This column holds a vacuum pump's motor and bearings, inside the rotor's bell. Heights are from its seat on the water-cooled base.

- Base: 92 mm bore below the seat; six M6 threads on a 110 mm circle.
- Motor stator: steel, 72 mm across, from 9.5 to 69.5 mm, with a 5 mm locating spot halfway up. An oil shield's rim, 71 x 3 mm, lies on it.
- Upper bearing: 47 mm outside, from 98 to 110 mm, in two rubber rings of 1.5 mm cord. Its cap has four M4 screws on a 68 mm circle.
- Lower bearing's carrier: from below, four M4 screws on an 82 mm circle. Its flange covers the column's lower end, and passes oil through two 5.5 mm holes on the same circle, opposite each other and midway between screws.
- Bell: stay within 70 mm radius, and within 50 mm above 95 mm.

The rotor's skirt runs 0.35 mm from a sleeve centred in the same base. The upper bearing's oil must return below without entering the motor. Preload is 70 N, the rotor weighs 3 kg, and the bake is at 100 °C. Make 300 a year.

Alignment, heat and oil all pass through this column. I turn it from 6061, which leads the motor's heat down to the base, then mill and drill it.

A 91.98 mm register centres it in the base. One 71.9 mm bore takes both the motor and the carrier, so they share an axis. The motor is shrunk in, 0.1 mm tight. In the bake aluminium outgrows steel by 72 x 11.5e-6 x 80 = 0.07 mm, so it still grips. An M5 set screw enters the motor's spot.

The upper seat is 47.1 mm across, with a groove for each rubber ring, so the bearing floats on rubber. The column ends 0.05 mm above the bearing, so that a flat cap doesn't clamp it.

Oil collects in a gutter, 84 mm across and 6 mm high, just above the shield's rim. Two 5.5 mm drillings take it down inside the 10 mm wall, with over 2 mm of metal on either side.

The model, in CadQuery:

```python
"""Spindle housing. The upper bearing's oil gathers in the gutter, and two drillings return it past the motor."""

import cadquery as cq

PITCH = {4: 0.7}
REGISTER = 0.01
EDGE = 0.5
UPPER_OUTSIDE, UPPER_WIDTH = 23.5, 12
FLOAT = 0.05
END_PLAY = 0.05
DAMPER_W = 2
DAMPER_DEPTH = 1.3
DAMPER_OFF = 2.5
HOUSING_R, UPPER_SEAT, HOUSING_TAIL, HOUSING_FOOT_R, HOUSING_FOOT, HOUSING_NECK_R = 46, 98, 6, 63, 10, 21
HOUSING_H = UPPER_SEAT + UPPER_WIDTH + END_PLAY  # the cap leaves the outer ring free on its dampers
MOTOR_R = 36
MOTOR_L = 60
MOTOR_TOP = 69.5
MOTOR_SEAT = MOTOR_R - 0.05  # the stator is shrunk in
SET_D = 5
SHIELD_R = 33
SHIELD_RIM = 3
SHIELD_FOOT = 5
GUTTER_AT, GUTTER_W, GUTTER_R, CHAMBER_TOP = MOTOR_TOP + SHIELD_FOOT, 6, 42, 93
# bolt circles: size, count, radius, start
RETURNS, RETURN_L = (5, 2, 41, 90), 88
HOUSING_BOLTS = (6, 6, 55, 30)
CAP_BOLTS = (4, 4, 34, 45)
CARRIER_BOLTS = (4, 4, 41, 45)
CLEAR = {5: 5.5, 6: 6.6}
TAPPED = {4: 10}  # depth of a blind thread
UPPER_DAMPERS = [UPPER_SEAT + UPPER_WIDTH / 2 + side * DAMPER_OFF for side in (-1, 1)]


def top(z):
    return cq.Workplane("XY", origin=(0, 0, z))


def under(z):
    return cq.Workplane(cq.Plane((0, 0, z), (1, 0, 0), (0, 0, -1)))


def drills(face, bolts, diameter, depth):
    """Round holes into a face, on a bolt circle."""
    size, count, radius, start = bolts
    return face.polarArray(radius, start, 360, count).circle(diameter / 2).extrude(-depth)


def clear(face, bolts, depth):
    return drills(face, bolts, CLEAR[bolts[0]], depth)


def tap(face, bolts):
    """Blind threads, drilled three pitches deeper."""
    size = bolts[0]
    depth, pitch = TAPPED[size], PITCH[size]
    thread = drills(face, bolts, size, depth)
    return thread.union(drills(face, bolts, round(size - pitch, 1), depth + 3 * pitch))


def damped_seat(heights):
    """Corners, going down, of a bearing seat with a groove for each damping ring."""
    seat, root = UPPER_OUTSIDE + FLOAT, UPPER_OUTSIDE + DAMPER_DEPTH
    return [(r, z + side * DAMPER_W / 2) for z in reversed(heights) for r, side in ((seat, 1), (root, 1), (root, -1), (seat, -1))]


seat = UPPER_OUTSIDE + FLOAT
register = HOUSING_R - REGISTER
section = [
    (MOTOR_SEAT, -HOUSING_TAIL + EDGE), (MOTOR_SEAT + EDGE, -HOUSING_TAIL),
    (register - EDGE, -HOUSING_TAIL), (register, -HOUSING_TAIL + EDGE),
    (register, 0),
    (HOUSING_FOOT_R - EDGE, 0), (HOUSING_FOOT_R, EDGE),
    (HOUSING_FOOT_R, HOUSING_FOOT - EDGE), (HOUSING_FOOT_R - EDGE, HOUSING_FOOT),
    (HOUSING_R, HOUSING_FOOT),
    (HOUSING_R, HOUSING_H - 1), (HOUSING_R - 1, HOUSING_H),
    (seat + EDGE, HOUSING_H), (seat, HOUSING_H - EDGE),
    *damped_seat(UPPER_DAMPERS),
    (seat, UPPER_SEAT), (HOUSING_NECK_R, UPPER_SEAT),
    (HOUSING_NECK_R, CHAMBER_TOP), (SHIELD_R, CHAMBER_TOP),
    (SHIELD_R, GUTTER_AT + GUTTER_W), (GUTTER_R, GUTTER_AT + GUTTER_W),
    (GUTTER_R, GUTTER_AT), (SHIELD_R, GUTTER_AT),
    (SHIELD_R, MOTOR_TOP + SHIELD_RIM), (MOTOR_SEAT, MOTOR_TOP + SHIELD_RIM),
]
housing = cq.Workplane("XZ").polyline(section).close().revolve(360, (0, 0, 0), (0, 1, 0))

# root of the foot
housing = housing.edges(
    cq.selectors.BoxSelector(
        (-HOUSING_R - 1, -HOUSING_R - 1, HOUSING_FOOT - 1),
        (HOUSING_R + 1, HOUSING_R + 1, HOUSING_FOOT + 1),
        boundingbox=True,
    )
).fillet(2)

set_screw = (
    cq.Workplane("YZ", origin=(HOUSING_R, 0, MOTOR_TOP - MOTOR_L / 2))
    .circle(SET_D / 2)
    .extrude(-HOUSING_R)
)
housing = (
    housing
    .cut(clear(under(-HOUSING_TAIL), RETURNS, RETURN_L))
    .cut(clear(top(HOUSING_FOOT), HOUSING_BOLTS, HOUSING_FOOT))
    .cut(tap(top(HOUSING_H), CAP_BOLTS))
    .cut(tap(under(-HOUSING_TAIL), CARRIER_BOLTS))
    .cut(set_screw)
)

result = housing
```
